So that two drill spindles turn the same way from one motor, this gear passes the drive from a 19-tooth gear to two 17-tooth gears, all of module 0.8 and 20 degrees. Its axis lies 17.2 mm above the drive gear's, and the spindle axes lie 12.7 mm to each side of it and 10.4 mm higher; it turns on a fixed 6 mm pin with a drawn-cup needle bearing, 10 mm outside and 8 mm long, in a greased room 8.5 mm deep and 21.8 mm across. It runs at about 4,400 rpm, and at stall the drive gear, 7.7 mm wide, pushes its teeth with 310 N. One goes into each of 1,000 drills a year.

The centres settle the tooth count: 2 × 17.2 / 0.8 − 19 = 24. The spindle gears, 16.4 mm away, give the same number. The tips are 20.8 mm across and clear the room by 0.5 mm all round.

At stall the full 310 N meets one tooth: 310 / (7.7 × 0.8 × 0.34) = 148 MPa in bending. An idler's teeth are pushed on one flank by the driver and on the other by the driven gears, so this stress reverses in every turn. I therefore use case-hardening steel, with hard flanks over a tough core.

The width is 8.2 mm. It covers the drive gear's whole face and the 8 mm bearing, and leaves 0.3 mm of end float in the room. The bore is 9.99 mm, ground after hardening, because a drawn cup takes its roundness from its seat and is held by the press fit. Between bore and tooth roots stand 3.6 mm of metal.

Blanks are turned, then hobbed 0.05 mm thin for backlash.

The model, in build123d:

```python
"""Idler."""

from math import acos, cos, degrees, pi, radians, sin, tan
from build123d import *

CUT = Mode.SUBTRACT


def steps(*parts, start=0):
    """A turned outline (z, diameter) from steps (diameter, length) and cones (from, to, length)."""
    points = []
    for *sizes, length in parts:
        points += [(start, sizes[0]), (start := round(start + length, 3), sizes[-1])]
    return list(dict.fromkeys(points))


def polar(r, angle):
    return r * cos(radians(angle)), r * sin(radians(angle))


BACKLASH = 0.05
HEAD_MODULE = 0.8
IDLER_TEETH = 24
IDLER_W = 8.2
IDLER_BORE = 9.99
KEY_W = 2
KEY_IN_HUB = 1


def half(outside, inside=()):
    """The half section of a turned piece."""
    inside = inside or [(outside[0][0], 0)]
    if inside[0][0] > outside[0][0]:
        inside = [(outside[0][0], 0), (inside[0][0], 0), *inside]
    if inside[-1][0] < outside[-1][0]:
        inside = [*inside, (inside[-1][0], 0), (outside[-1][0], 0)]
    return Face(Wire.make_polygon([(d / 2, 0, z) for z, d in dict.fromkeys([*outside, *inside[::-1]])]))


def turned(outside, inside=()):
    with BuildPart() as piece:
        revolve(half(outside, inside), Axis.Z)
    return piece.part


def bores(outline, places, plane=Plane.XY):
    """Cuts a stepped hole at each place of the plane, along its normal."""
    with Locations(*[plane.location * Pos(place) for place in places]):
        add(turned(outline), mode=CUT)


def teeth(module, count, tip=1, root=1.25, thinner=BACKLASH):
    """The face of a 20 degree involute gear, with a tooth on its x axis."""
    pitch = module * count / 2
    base, low, high = pitch * cos(radians(20)), pitch - root * module, pitch + tip * module
    involute = lambda r: tan(a := acos(min(1, base / r))) - a
    side = lambda r: degrees((pi * module / 2 - thinner) / (2 * pitch) + involute(pitch) - involute(r))
    flank, edges = [max(base, low), pitch, high], []
    for middle in (k * 360 / count for k in range(count)):
        for way in (-1, 1):
            edges.append(Edge.make_three_point_arc(*[polar(r, middle + way * side(r)) for r in flank]))
            if base > low:
                edges.append(Edge.make_line(*[polar(r, middle + way * side(low)) for r in (low, base)]))
        edges.append(Edge.make_three_point_arc(*[polar(high, middle + k * side(high)) for k in (-1, 0, 1)]))
        edges.append(Edge.make_three_point_arc(*[polar(low, middle + a) for a in (side(low), 180 / count, 360 / count - side(low))]))
    return Face(Wire(edges))


module = HEAD_MODULE
count = IDLER_TEETH
width = IDLER_W
bore = IDLER_BORE
keyed = False

with BuildPart() as gear:
    extrude(teeth(module, count), width, (0, 0, 1))
    bores(steps((bore, width)), [(0, 0)])
    if keyed:
        Box(bore / 2 + KEY_IN_HUB, KEY_W, width, align=(Align.MIN, Align.CENTER, Align.MIN), mode=CUT)

result = gear.part
```
